The left side of the drone's frame needs a weather cover over the side beam and both arm roots. The datum is the front of two M4 threads in the beam's top; the other is 100 mm aft. Coordinates are outboard, aft, up.

The beam is 21 mm wide, centred on the threads, and runs from 105 forward to 193 aft. The front arm's barrel passes through (55, -169, -26), level, 41° forward of sideways; the rear one's through (55, 257, -10), 38° aft of sideways, rising 3.6°. Both have a radius of 34, and a band 18 high along each side makes them 69 wide there. An upright cross bolt, on a pad 14 mm across, stands 4 mm further out along each arm.

The nose cover ends 12.5 outboard and 108 forward, with its deck at 12 up. The tail cover's side is 9 inboard. The front crossbeam's top is 1 up, the rear one's 17 up; both lap the beam's outer face, with screw heads out to 22.5. The parachute's bridle, 4 mm thick, is choked round the beam 44 aft. It leaves inboard over the beam's top, and must strip out freely as the canopy opens. The cover comes off for inspection, and carries no load but wind and hands. 2,000 a year.

One moulding covers all three places: a flank along the beam, a wing over the front arm's root and a hood over the rear one. It's ASA for the weather, with 2.5 mm walls. The beam already closes the inner side up to its own top, so the fairing is open there and underneath, and it lifts straight off. Above the beam, a gap of 9 to 25 mm stays open along the flank. The parachute's bridle strips out through it, so it must never be closed.

The wing's top is level with the nose cover's deck. The rear hood is higher, 31 mm above the datum, because that arm sits higher and rises. Both stop 8 mm short of the arms' root points, which keeps them clear of the cross bolts' pads. The openings round the barrels leave 1 to 3 mm. The upper corners of the rear barrel's bands set the radius of the hood's opening: 35.7 mm would clear the barrel itself, but leave only 0.2 mm at these corners, and the hood would rub. So the radius is 36.7 mm, which leaves 1.2 mm there.

Two M4 screws hold it. Their wells bring the heads down to 2.5 mm above the beam, so they clamp a short, solid stack. The rear hood has a closed top and a round vent in its side. The vent faces sideways and needs a slide. Three slots in the top would draw with the mould, but they would be open to the sky: rain would fall through them onto the arm root, and the innermost one would run out through the hood's inner edge. The side vent and the open underside let air through.

The model, in CadQuery:

```python
"""Left fairing, drawn where it stands on the drone: x outboard, y aft, z up. The brief's datum lies at (174.5, 5, 566)."""

import math
import cadquery as cq

DRAFT = 1
WALL = 2.5  # of moulded covers
FRONT_ROOT, FRONT_HEADING = (230, -164, 540), 41.2
REAR_ROOT, REAR_HEADING = (230, 262, 556), 38.3
CROSS_H = 27
CROSS_END_Y = 63
ROOT_R_OUT = 34
ROOT_BACK = -54
BEAM_X0 = 164
BEAM_X1 = 185
BEAM_Z = 544
BEAM_H = 44
BEAM_Y0 = FRONT_ROOT[1] + CROSS_END_Y + 1
BEAM_MID_X = (BEAM_X0 + BEAM_X1) / 2
FAIRING_SCREWS = (5, 105)
COVER_EDGE = 6
NOSE_SEAM = 548
NOSE_BACK = -103
NOSE_SIDE = 187
NOSE_DECK = 578
WING_RECESS = [(198, -108), (198, -162), (225, -131)]
RECESS = 0.8
FAIRING_RIM, FAIRING_IN, FAIRING_OUT, FAIRING_END, REAR_DECK = 506, 166, 204, -8, 597
FLANK = [((FAIRING_OUT, 0, FAIRING_RIM), (1, 0, 0.026)), ((0, -80, 579), (0, -0.06, 1)), ((203, -80, 567), (0.7, -0.055, 0.71))]
HOUSING_SIDES, WING_W = (43, -46), 78
EMBLEM_AT, EMBLEM_Z, EMBLEM_D = -47, 546, 39

COVER_SEAT = 2.5  # under the screws' heads
CROSS_TOP = FRONT_ROOT[2] + CROSS_H
SEAT_Z = BEAM_Z + BEAM_H / 2
FAIRING_SEATS = [(BEAM_MID_X, y) for y in FAIRING_SCREWS]
REAR_LEVEL = cq.Plane.XY(origin=(*REAR_ROOT[:2], 0)).rotated((0, 0, REAR_HEADING))  # x along the left rear arm, in plan
FRONT_LEVEL = cq.Plane.XY(origin=(*FRONT_ROOT[:2], 0)).rotated((0, 0, -FRONT_HEADING))
FLANK_FRONT = BEAM_Y0 + 2
EMBLEM = cq.Plane(
    REAR_LEVEL.toWorldCoords((EMBLEM_AT, -HOUSING_SIDES[0], EMBLEM_Z)),
    REAR_LEVEL.xDir,
    REAR_LEVEL.yDir * -1,
)


def faceted(facets, low, high, inset=0):
    """A convex body with round edges, cut from a box by its facets; inset gives the room inside a wall."""
    size = [b - a for a, b in zip(low, high)]
    body = cq.Workplane("XY", origin=low).box(*size, centered=False)
    for point, normal in facets:
        out = cq.Vector(*normal).normalized()
        plane = cq.Plane(cq.Vector(*point) - out * COVER_EDGE, normal=out)
        body = body.cut(cq.Workplane(plane).rect(2000, 2000).extrude(1000))
    core = body.solids()
    return core.shell(COVER_EDGE - inset).union(core)


def along_x(level, x, z):
    """The workplane whose normal is a level's x axis."""
    return cq.Workplane(cq.Plane(level.toWorldCoords((x, 0, z)), level.yDir, level.xDir))


def housing_facets(level, top, rim, sides):
    """A hood over an arm's root."""
    facets = [
        ((FAIRING_END, 0, rim), (1, 0, 0.026)),
        *(((0, -across, rim), (0, math.copysign(1, -across), 0.026)) for across in sides),
        ((0, 0, top), (0, 0, 1)),
    ]
    return [
        (level.toWorldCoords(point).toTuple(), (level.toWorldCoords(normal) - level.origin).toTuple())
        for point, normal in facets
    ]


def fairing_body(inset):
    flank = faceted(FLANK, (FAIRING_IN - 4, FLANK_FRONT - 8, FAIRING_RIM - 2), (300, 196, 700), inset)
    rear = faceted(
        housing_facets(REAR_LEVEL, REAR_DECK, FAIRING_RIM, HOUSING_SIDES),
        (FAIRING_IN - 4, 100, FAIRING_RIM - 2),
        (400, 400, 700),
        inset,
    )
    nose = faceted(
        housing_facets(FRONT_LEVEL, NOSE_DECK, NOSE_SEAM, (WING_W / 2, -WING_W / 2)),
        (NOSE_SIDE - 4, -300, FAIRING_RIM - 2),
        (400, 0, 700),
        inset,
    )
    bounds = (
        cq.Workplane("XY", origin=(0, 0, FAIRING_RIM))
        .polyline([
            (FAIRING_IN, 400),
            (FAIRING_IN, NOSE_BACK + 0.5),
            (NOSE_SIDE + 0.2, NOSE_BACK + 0.5),
            (NOSE_SIDE + 0.2, -300),
            (400, -300),
            (400, 400),
        ])
        .close()
        .extrude(700 - FAIRING_RIM)
    )
    return flank.union(rear).union(nose).intersect(bounds)


def seat_discs(d, z):
    """Circles on the screws' axes, at a height."""
    return cq.Workplane("XY", origin=(0, 0, z)).pushPoints(FAIRING_SEATS).circle(d / 2)


# Counterbores for M4 button screws that bear just above the given places.
well_depth = REAR_DECK - SEAT_Z - COVER_SEAT
screw_wells = seat_discs(8.4 + 2 * well_depth * math.tan(math.radians(DRAFT)), REAR_DECK).extrude(-well_depth, taper=DRAFT)
# Leaves the wells' walls standing in a cover's room.
well_bosses = seat_discs(13.4, REAR_DECK).extrude(SEAT_Z - REAR_DECK, taper=DRAFT)
screw_holes = seat_discs(4.6, SEAT_Z).extrude(COVER_SEAT, taper=2)

wing_recess = (
    cq.Workplane("XY", origin=(0, 0, NOSE_DECK))
    .placeSketch(cq.Sketch().polygon([*WING_RECESS, WING_RECESS[0]]).vertices().fillet(2))
    .extrude(-RECESS, taper=20)
)

# The room under the wing, clear of the front crossbeam.
notch_back = FLANK_FRONT + 2
fairing_notch = (
    cq.Workplane("XY", origin=(0, 0, FAIRING_RIM))
    .center(250, (notch_back - 400) / 2)
    .rect(300, notch_back + 400)
    .extrude(CROSS_TOP + 1.5 - FAIRING_RIM, taper=2)
)

barrel_way = along_x(FRONT_LEVEL, ROOT_BACK - 2, FRONT_ROOT[2]).circle(ROOT_R_OUT + 1.2).extrude(60 - (ROOT_BACK - 2))

# The section of the rear barrel's opening, with a round top and drafted sides.
r = ROOT_R_OUT + 2.7  # clears the upper corners of the rear barrel's bands by 1.2
foot = FAIRING_RIM - REAR_ROOT[2]
lean = math.radians(2)
x, y = r * math.cos(lean), r * math.sin(lean)
base = x + (y - foot) * math.tan(lean)
saddle = (
    along_x(REAR_LEVEL, FAIRING_END - 6, REAR_ROOT[2] - 1)
    .moveTo(x, y)
    .threePointArc((0, r), (-x, y))
    .lineTo(-base, foot)
    .lineTo(base, foot)
    .close()
    .extrude(20 - (FAIRING_END - 6))
)

# The four quarters of the round vent.
quarters = (
    cq.Sketch()
    .circle(EMBLEM_D / 2)
    .circle(5, mode="s")
    .rect(EMBLEM_D + 2, 5, angle=45, mode="s")
    .rect(EMBLEM_D + 2, 5, angle=-45, mode="s")
)
emblem_openings = cq.Workplane(EMBLEM).placeSketch(quarters).extrude(-WALL - 2.5)

result = (
    fairing_body(0)
    .cut(screw_wells)
    .cut(wing_recess)
    .cut(fairing_body(WALL).cut(well_bosses))
    .cut(screw_holes)
    .cut(fairing_notch)
    .cut(barrel_way)
    .cut(saddle)
    .cut(emblem_openings)
)
```
